Please design the memory stop for a drum's support rod. It stays clamped on the rod when the drum comes off, and brings the drum back to the same height and direction.

The rod is 10 mm bar with a knurl 10.08 mm across its tops. The stop must slide and turn on it when slack. The drum's bracket has a notch for a tab up to 12 mm wide, lying between 8.5 and 12.5 mm from the rod's axis and reaching 7 mm past the stop's end.

It is tightened by our standard M5 × 14 key screw, which has a 10 mm collar and no full thread in the first 1.5 mm below it. Allow for 1 N m on the drum key.

Size it for 200 N along the rod. The finish should be bright and stand sweat. 20,000 a year of this hand.

A slit collar grips all round and leaves the knurl unmarked by a screw's point. I bore it 10.2 mm, so it slides over the 10.08 mm knurl. The ring is 17 mm across and 12 mm long, with a 3.4 mm wall that can still flex.

At 1 N m the screw pulls about 1 kN. Both halves then press with at least that, and 2 × 1,000 × 0.15 = 300 N of grip, less what bending the ring takes. That needs a test.

It is a zinc die casting, slit included, pulled along the bore and chromed. The slit is about 2 mm wide at mid-length and opens slightly towards both ends for draft.

The ears are about 6 mm thick and blend into the ring with 4 mm fillets. The near one has a 5.5 mm clearance hole and the far one is tapped M5, so no nut is needed. They measure 14 mm over both, so the screw ends flush. The tab stands opposite the ears.

The model, in CadQuery:

```python
"""Right rod lock."""

import math

import cadquery as cq

DRAFT = 1.5
SLIT = 2.4
ROD_LOCK_BORE = 10.2
ROD_LOCK_L, ROD_SCREW_X = 12, 11
ROD_LOCK_D, ROD_EAR, EAR_FILLET = 17, 7, 4
TAB_W, TAB_IN, TAB_OUT, TAB_DROP = 12, 8.5, 12.5, 7
SCREW_D = 5
SCREW_HOLE = 5.5


def slit():
    """Open from the bore through the ears, narrowest at the parting."""
    wide = SLIT / 2
    narrow = wide - ROD_LOCK_L * math.tan(math.radians(1))
    return (
        cq.Workplane("YZ")
        .polyline([
            (wide, -ROD_LOCK_L), (narrow, 0), (wide, ROD_LOCK_L),
            (-wide, ROD_LOCK_L), (-narrow, 0), (-wide, -ROD_LOCK_L),
        ])
        .close()
        .extrude(40)
    )


def rod_lock_blank():
    """A collar that blends into two round ears, and a tab that reaches over the tom's bracket."""
    half = ROD_LOCK_L / 2
    r = ROD_LOCK_D / 2
    plan = (
        cq.Sketch()
        .circle(r)
        .push([(-TAB_OUT / 2, 0)])
        .rect(TAB_OUT, TAB_W)
        .reset()
        .push([(ROD_SCREW_X, 0)])
        .rect(2 * ROD_SCREW_X, 2 * ROD_EAR)
        .reset()
        .clean()
        .vertices("<X")
        .fillet(1.5)
        .reset()
        .vertices(cq.selectors.BoxSelector((-r, -r, -1), (r, r, 1)))
        .fillet(EAR_FILLET)
        .reset()
    )
    collar = (
        cq.Workplane("XY")
        .placeSketch(plan)
        .extrude(ROD_LOCK_L, taper=DRAFT)
        .mirror("XY", union=True)
    )
    tab = (
        cq.Workplane("XY")
        .center(-(TAB_OUT + TAB_IN) / 2, 0)
        .sketch()
        .rect(TAB_OUT - TAB_IN, TAB_W)
        .vertices()
        .fillet(1.5)
        .finalize()
        .extrude(-half - TAB_DROP, taper=DRAFT)
    )
    return (
        cq.Workplane("XZ", origin=(0, ROD_LOCK_D, 0))
        .center(-ROD_SCREW_X, 0)
        .slot2D(4 * ROD_SCREW_X + ROD_LOCK_L, ROD_LOCK_L)
        .extrude(2 * ROD_LOCK_D)
        .intersect(collar)
        .union(tab)
        .edges("<Z")
        .fillet(1)
    )


bore = cq.Workplane("XY").cylinder(2 * ROD_LOCK_L, ROD_LOCK_BORE / 2)
screw = cq.Workplane("XZ").center(ROD_SCREW_X, 0)

result = (
    rod_lock_blank()
    .cut(bore)
    .cut(slit())
    .cut(screw.circle(SCREW_HOLE / 2).extrude(-ROD_LOCK_L, combine=False))
    .cut(screw.circle(SCREW_D / 2).extrude(ROD_LOCK_L, combine=False))
)
```
